The head of a walking toy should turn from side to side with its steps. Two pins, one on each side, move to and fro in turn; this part passes their push to the head.

Measured from the neck's vertical axis (x to the rear) and the head's underside:

- The head is a 9 mm board with a slot 2.6 mm high, from 8.6 mm up, open at x = 14.3 and ending in a half round at x = 3.5. A 3 mm cross hole at x = 4.8, 10.9 mm up, breaks into its roof. The board's edges, the slot's too, are rounded to 1 mm.
- The part goes in by hand, without tools, and stays.
- The pins are 3.5 mm thick and reach inward to 18.3 mm from the centre plane. Their front sides come 8.3 mm ahead of the axis; their centres stay 1.9 to 6.1 mm up.
- Each pin turns the head 8 degrees, then leaves it free.
- A deck lies 0.7 mm below the head.
- 50 N from a pin if the head is held.
- Clear material; 20,000 a year.

A flat plate, 2.4 mm thick, slides into the 2.6 mm slot from behind and straddles the head with 0.15 mm of play on each side. Its wings reach 21.5 mm out, so each pin overlaps them by 3 mm.

A tab hangs from each wing with its rear face 5.2 mm ahead of the axis. The pin pushes it 3.1 mm, and at 20 mm from the axis that is 8.9 degrees. The part turns 0.9 degrees by itself before it takes the head along, so the head gets its 8. Ribs along the head keep this loss small: without them, the head's flat sides would guide the plate over just 8.7 mm, where 0.3 mm of play in all lets the part turn 2 degrees, and the head would get only about 7. The tabs end 1 mm above the deck. They are 2 mm thick and 8 mm wide: 50 N acting 3.8 mm below the plate gives 190 / 5.3 = 36 MPa if the whole width shares it, which clear polycarbonate takes. The pin presses near the outer edge, so the stress there is higher and needs a test. The corner behind each tab's root, which the push pulls open, has a radius of 0.5 mm, because polycarbonate cracks easily from a sharp one.

The strip that joins the wings behind the slits needs the ribs even more. With the head held, 50 N acts 16 mm outside the slot's end, and without ribs the head's sides would answer with 800 / 8.7 = 92 N each. The rear one would bear 11.3 mm ahead of the strip, which is 2.4 mm wide and 2.4 mm thick: 1040 / 2.3 gives over 400 MPa, and polycarbonate yields at about 60. So each wing has a rib along the head from x = 4.4 to 14.3, 2 mm thick and standing 3 mm above and below the plate, with the same 0.15 mm of play. The sides bear over 19.5 mm, with 41 N each, and end 0.5 mm from the strip's middle: 21 / 2.3 from bending and 41 / 5.8 from tension leave it 16 MPa. The rib's upper and lower halves share the 41 N, about 1.5 mm from the plate; if 4 mm of their length carries it, their roots see 31 / 2.7, about 12 MPa. The corners at these roots next to the head, which its push pulls open, are still drawn sharp; they need a radius of 0.5 mm too before the part is made, and the slot's rounded edges leave room for it. Over 19.5 mm the play lets the part turn by 0.9 degrees.

The catch is a tongue between two slits, 1.05 mm thick, with a 0.7 mm barb that springs up into the cross hole. Going in, it bends by 0.6 mm over 6.75 mm, a strain of 2%, harmless for a part that is fitted once. The mould parts at the wings' underside, and its lower half stands up under the tongue, so no slide is needed.

The model, in build123d:

```python
"""Neck yoke. x runs to the rear from the neck's axis; z = 0 is the plate's underside, 8.7 mm above the head's underside."""

from math import hypot
from build123d import *

BOARD = 9
HEAD_BACK = 14.3
YOKE_HALF, YOKE_T, YOKE_BACK = 21.5, 2.4, 9.5
BRIDGE_FROM, BRIDGE_TO = 4.4, HEAD_BACK + 0.7
TONGUE_ROOT, TONGUE_HALF, TONGUE_T, TONGUE_SLIT, BARB_X, BARB_HIGH = 12.6, 2, 1.05, 1, 5.85, 0.7
TAB_FACE, TAB_T, TAB_FROM, TAB_DROP, TAB_ROOT_R = -5.2, 2, 13.5, 8.4, 0.5
RIB_T, RIB_HIGH = 2, 3
DRAFT = 1
LEAST_DRAFT = 0.6


def profile(corners):
    """A polygon with each corner rounded to its own radius."""
    with BuildSketch(mode=Mode.PRIVATE) as sketch:
        Polygon(*[c[:2] for c in corners], align=None)
        for radius in sorted({c[2] for c in corners} - {0}):
            fillet([v for v in sketch.vertices() if any(r == radius and hypot(v.X - x, v.Y - y) < 1e-6 for x, y, r in corners)], radius)
    return sketch.sketch


def block(x0, x1, y0, y1, z0, z1, draft=DRAFT, radius=0):
    """A drafted block that has its full size at z0 and narrows toward z1."""
    with BuildPart(mode=Mode.PRIVATE) as part:
        with BuildSketch(Plane.XY.offset(z0)), Locations(((x0 + x1) / 2, (y0 + y1) / 2)):
            RectangleRounded(x1 - x0, y1 - y0, radius) if radius else Rectangle(x1 - x0, y1 - y0)
        extrude(amount=z1 - z0, taper=draft)
    return part.part


front, cheek, slit = TAB_FACE - TAB_T, BOARD / 2 + 0.15, TONGUE_HALF + TONGUE_SLIT
half = [(BRIDGE_TO, cheek + 2, 2), (YOKE_BACK, YOKE_HALF, 2), (front, YOKE_HALF, 0), (front, cheek, 1), (BRIDGE_FROM, cheek, 0.3),
        (BRIDGE_FROM, slit, 0), (TONGUE_ROOT, slit, 0.4)]
with BuildPart() as yoke:
    extrude(profile(half + [(x, -y, r) for x, y, r in reversed(half)]), amount=YOKE_T)
    # The bridge slides into the head's slot, where a barb on this tongue catches
    under, top = YOKE_T - TONGUE_T, YOKE_T + BARB_HIGH
    with BuildSketch(Plane.XZ):
        Polygon((BRIDGE_FROM, under), (TONGUE_ROOT, under), (TONGUE_ROOT, YOKE_T), (BARB_X, YOKE_T), (BARB_X, top), (BARB_X - 0.25, top), (BRIDGE_FROM, YOKE_T), align=None)
    extrude(amount=TONGUE_HALF, both=True)
    # Ribs along the head's sides guide the part and keep the bridge from bending
    for y0, y1 in ((cheek, cheek + RIB_T), (-cheek - RIB_T, -cheek)):
        for z0, z1 in ((0, -RIB_HIGH), (YOKE_T, YOKE_T + RIB_HIGH)):
            add(block(BRIDGE_FROM, HEAD_BACK, y0, y1, z0, z1, draft=LEAST_DRAFT))
    for y0, y1 in ((TAB_FROM, YOKE_HALF), (-YOKE_HALF, -TAB_FROM)):
        add(block(front, TAB_FACE + 1, y0, y1, 0, -TAB_DROP, draft=LEAST_DRAFT))
    # This cut makes the tabs' drafted rear faces and leaves a radius at their roots, where the push pulls
    behind = [(TAB_FACE, 0, TAB_ROOT_R), (TAB_FACE - 0.1, -TAB_DROP - 1, 0), (TAB_FACE + 2, -TAB_DROP - 1, 0), (TAB_FACE + 2, 0, 0)]
    extrude(Plane.XZ * profile(behind), amount=YOKE_HALF + 1, both=True, mode=Mode.SUBTRACT)

result = yoke.part
```
